Sixteen of these turn on one shaft in a slim well pump, 320,000 a year. Each should raise the pressure by at least 3.8 m of water with the outlet shut, at 2,800 rpm, and must pass 30 l/min. Seen from above, the shaft turns anticlockwise.

Heights start at the stage's base; the next stage begins at 21 mm. The shaft is a 12 mm hexagon, and the impeller must slide along it freely. Torque is 0.12 N m each. A separate flat front disc closes the vanes from below: its inner face lies at 5.5 mm, it has a 29 mm inlet, it takes the thrust, and it can be grooved to suit your vanes. The chamber round the impeller has a 65 mm bore, and water must rise past your rim. Above, a fixed collar faces down at 11.1 mm, from 19.7 to 22.7 mm diameter, round an 18.1 mm hole. The impeller may rise 0.8 mm before touching it. The water holds fine sand.

The tip speed sets the head. A 60 mm impeller reaches 8.8 m/s, and about 0.55 u²/g gives 4.3 m. It leaves 2.5 mm to the chamber's wall for the rising water.

Moulded acetal suits sliding in water. With the vanes open below, a plain two-part mould can form them. Six vanes, 1.4 mm thick, sweep back through 70 degrees from radius 17 to 29 mm. They leave a 3 mm passage and reach 0.5 mm into the front disc, for welding.

The back disc lies from 8.5 to 10.3 mm, so the impeller can rise 0.8 mm to the collar. A 1 mm radius at the hub stays inside the collar's inner edge.

The hub is 17.5 mm across and 20.7 mm long, 0.3 mm short of the next one. Its hexagon hole is 12.2 mm across flats at the disc and widens toward both ends. Two core pins meet there and draw out easily, and the hub still slides on the shaft.

The model, in build123d:

```python
"""Impeller. Hub, back disc and backward-curved vanes; it turns anticlockwise, seen from above."""

from math import cos, radians, sin
from build123d import *

STAGE_H = 21
IMPELLER_D = 60
HUB_D = 17.5
VANES = 6
VANE_T = 1.4
VANE_Z = 5.5
VANE_H = 3
VANE_SINK = 0.5
DISC_T = 1.8
VANE_PATH = ((17, 0), (22.5, -36), (29, -70))  # radius and angle
HUB_PLAY = 0.3
DRAFT = 0.75
HEX = 12
UP = (Align.CENTER, Align.CENTER, Align.MIN)


def polar(r, angle, *z):
    return (r * cos(radians(angle)), r * sin(radians(angle)), *z)


def vanes(path, thickness, count):
    with BuildLine() as line:
        ThreePointArc(*[polar(*p) for p in path])
    with BuildSketch() as outline, PolarLocations(0, count):
        SlotArc(line.edge(), thickness)
    return outline.sketch


back = VANE_Z + VANE_H
ends = (-back, STAGE_H - HUB_PLAY - back)
with BuildPart() as impeller:
    with Locations((0, 0, back)):
        Cylinder(IMPELLER_D / 2, DISC_T, align=UP)
    extrude(Pos(Z=back) * vanes(VANE_PATH, VANE_T, VANES), -VANE_H - VANE_SINK, taper=DRAFT)
    for length in ends:
        with BuildSketch(Plane.XY.offset(back)):
            Circle(HUB_D / 2)
        extrude(amount=length, taper=DRAFT)
    fillet([e for e in impeller.edges().filter_by(GeomType.CIRCLE).filter_by_position(Axis.Z, back - 1, back + DISC_T + 1)
            if abs(e.radius - HUB_D / 2) < 0.1], 1)
    for length in ends:
        for z in (0, length):
            with BuildSketch(Plane.XY.offset(back + z)):
                RegularPolygon(HEX / 2 + 0.1 + abs(z) * sin(radians(DRAFT)), 6, major_radius=False)
        loft(ruled=True, mode=Mode.SUBTRACT)

result = impeller.part
```
